A telescopic mast stands on our robot's steel chassis plate, and this part joins them. Zero is the plate's top face, on the mast's axis; x is the driving direction.

The fixed tube is 170 mm square outside with a 2.5 mm wall. Its lower end sits at 22 mm, and it has M6 clearance holes at 30 mm, two on each face, 50 mm either side of the middle. Stowed, the first moving section, 151 mm square, lands on this part at 38 mm.

The chassis takes M8 at x = ±112, y = ±55 and ±112, and 8 mm dowels at (-70, -112) and (70, 112). The wheel motors swing up through the plate to 10 mm above it, in a band 70 mm wide along x = 0, across the whole width.

The mast must stand square. The worst moment is 430 N m, in any direction, at which the whole robot tips; the lifting gear adds up to 3 kN downward. Forty a year.

Squareness asks for machined faces, so the foot is milled from 6061-T6 plate on both sides. A 250 mm square flange, 22 mm thick, carries the tube's end. A spigot of 164.4 mm rises 16 mm into it, with 0.3 mm of play a side and a 1 mm chamfer.

The spigot's top is at 38 mm, where the first section lands. The hollow inside is 142 mm square, so the 151 mm section rests on a ledge of 4.5 mm all round.

A channel 84 mm wide and 12 deep runs across the underside for the motors. It leaves 10 mm of flange above them.

Eight M8 bolts hold it down. Sideways they stand 55 and 112 mm out, and the outer ones see 430 x 0.112 / (4 x 0.112² + 4 x 0.055²) = 770 N each. Lengthways all eight stand 112 mm out and see 430 / (8 x 0.112) = 480 N. The worst direction lies between, about 32 degrees from sideways, where one corner bolt sees √(770² + 480²) = 910 N, still little for an M8. Eight M6 screws enter the spigot from the tube's sides. The two dowel holes are reamed together with the chassis, so the mast returns to the same place after service.

CAD program (CadQuery, mm):

```python
"""Mast foot."""

import cadquery as cq

CLEAR = {3: 3.4, 4: 4.5, 5: 5.5, 6: 6.6, 8: 9, 10: 11}  # ISO 273 clearance holes
PLATE_Z = 100
PLATE_T = 8
MOTOR_SLOT, MOTOR_TOP = 84, 120
TUBE, TUBE_WALL, TUBE_R = [170, 151, 132, 114, 96, 78, 60], [2.5, 2.5, 2, 2, 2, 2, 2], 4  # extruded for the maker and drawn to size, within 0.25 across
MAST_FOOT, MAST_FLANGE, MAST_SPIGOT, MAST_HOLLOW, MAST_HOLLOW_R = 250, 22, 16, 142, 12
MAST_BOLTS = [(x, y) for x in (-112, 112) for y in (-112, -55, 55, 112)]
MAST_DOWELS, MAST_SCREW_SIDE = [(-70, -112), (70, 112)], 50
FIT, TUBE_LEAD_IN = 0.3, 1  # a side, for what goes into or over a tube
PLATE_TOP = PLATE_Z + PLATE_T


def square(side, start, end, r):
    return (
        cq.Workplane("XY", origin=(0, 0, start))
        .rect(side, side)
        .extrude(end - start)
        .edges("|Z")
        .fillet(r)
    )


def spigot_side(n):
    return TUBE[n] - 2 * (TUBE_WALL[n] + FIT)


def mast_screws(plane):
    """Two screw holes through each of the two spigot walls that face along the plane's normal."""
    return (
        cq.Workplane(plane, origin=(0, 0, MAST_FLANGE + MAST_SPIGOT / 2))
        .pushPoints([(-MAST_SCREW_SIDE, 0), (MAST_SCREW_SIDE, 0)])
        .circle(6 / 2)
        .extrude(TUBE[0] / 2, both=True)
    )


top = MAST_FLANGE + MAST_SPIGOT
spigot = square(spigot_side(0), MAST_FLANGE, top, TUBE_R).faces(">Z").chamfer(TUBE_LEAD_IN)
motor_slot = cq.Workplane("XY").box(
    MOTOR_SLOT, MAST_FOOT, MOTOR_TOP - PLATE_TOP, centered=(True, True, False)
)  # room for the wheel motors to rise

foot = (
    square(MAST_FOOT, 0, MAST_FLANGE, 10)
    .union(spigot)
    .cut(square(MAST_HOLLOW, 0, top, MAST_HOLLOW_R))
    .cut(motor_slot)
    .copyWorkplane(cq.Workplane("XY", origin=(0, 0, top)))
    .pushPoints(MAST_BOLTS)
    .hole(CLEAR[8])
    .copyWorkplane(cq.Workplane("XY", origin=(0, 0, top)))
    .pushPoints(MAST_DOWELS)
    .hole(8)
    .cut(mast_screws("YZ"))
    .cut(mast_screws("XZ"))
)

result = foot
```
